The housing of a robot's electric screwdriver encloses a 40 mm square servo motor that stands on the lower end plate and reaches 87 mm up, with a cable leaving at the top. The motor's seat on that plate is a boss of 40.8 × 40.6 mm, 3 mm high, which enters the housing's bore and centres it. From the motor's axis, both end plates are 58 × 44 mm and are screwed on by four M3 screws at ±24.5 and ±16 mm; the lower screws come up through the end plate and a bracket and reach 9 mm into the housing, so they also hold the screwdriver down when the bit pushes up with 310 N in a crash. It is in full view of the operator, and 300 are made a year.

The housing is the same all the way up, so it is a hollow extrusion in 6063-T6, sawn to 97. Milling a square bore that deep from solid would be slow. A year's need is only 300 × 0.097 = 29 m, so one pressing can be stocked.

The outside follows the end plates, 58 by 44 with 5 mm corners. The bore of 41.4 × 41.2 clears the motor by 0.7 at the sides and 0.6 front and back, which leaves walls of 1.4 there. The 10 mm above the motor is for its cable. Over the end plate's boss the bore has 0.3 a side, because an extruded opening of this width varies by about ±0.3. With only 0.1 a side, a bore of 41 × 40.8 could come out at 40.7 × 40.5, which doesn't go over a boss of 40.8 × 40.6. The tightest bore is now 41.1 × 40.9, which still has 0.15 a side; the four screws then keep the housing in line.

The metal goes where the screws are: four solid corners with M3 threads, 10 deep at each end. In a crash each lower screw takes 310 / 4 = 78 N. Between the corners the sides are hollowed out to a 2 mm wall, which saves weight on a moving head. Coloured anodising gives the finish.

CAD program (CadQuery, mm):

```python
"""Driver sleeve."""

import cadquery as cq

PITCH = {3: 0.5, 4: 0.7, 5: 0.8, 6: 1.0, 8: 1.25}

DRIVER_W = 58
DRIVER_D = 44
DRIVER_R = 5
SLEEVE_L = 97
PORT_X, PORT_Y = 24.5, 16


def tap(m, depth):
    """A metric thread; a blind one has its tap drill and the drill's point under it."""
    core, drilled = m - PITCH[m], depth + 2 * PITCH[m]
    return (
        cq.Workplane("XZ")
        .polyline([
            (0, 0),
            (m / 2, 0),
            (m / 2, -depth),
            (core / 2, -depth),
            (core / 2, -drilled),
            (0, -drilled - 0.3 * core),
        ])
        .close()
        .revolve(360, (0, 0, 0), (0, 1, 0))
    )


def make_driver_sleeve():
    sleeve = cq.Workplane("XY").rect(DRIVER_W, DRIVER_D).extrude(SLEEVE_L).edges("|Z").fillet(DRIVER_R)

    # 0.3 a side over the end plate's boss
    void = cq.Workplane("XY").rect(2 * 20.7, 2 * 20.6).extrude(SLEEVE_L).edges("|Z").fillet(0.5)
    wings = cq.Workplane("XY").rect(2 * 27, 2 * 11).extrude(SLEEVE_L).edges("|Z").fillet(2)
    void = (
        void.union(wings)
        .edges("|Z")
        .edges(cq.selectors.BoxSelector((-21, -12, 0), (21, 12, SLEEVE_L)))
        .fillet(1)
    )
    sleeve = sleeve.cut(void)

    thread = tap(3, 10).val()
    top = cq.Plane(origin=(0, 0, SLEEVE_L), xDir=(1, 0, 0), normal=(0, 0, 1))
    bottom = cq.Plane(origin=(0, 0, 0), xDir=(1, 0, 0), normal=(0, 0, -1))
    for end in (top, bottom):
        taps = (
            cq.Workplane(end)
            .rarray(2 * PORT_X, 2 * PORT_Y, 2, 2)
            .eachpoint(lambda loc: thread.moved(loc), useLocalCoordinates=True)
        )
        sleeve = sleeve.cut(taps)
    return sleeve


result = make_driver_sleeve()
```
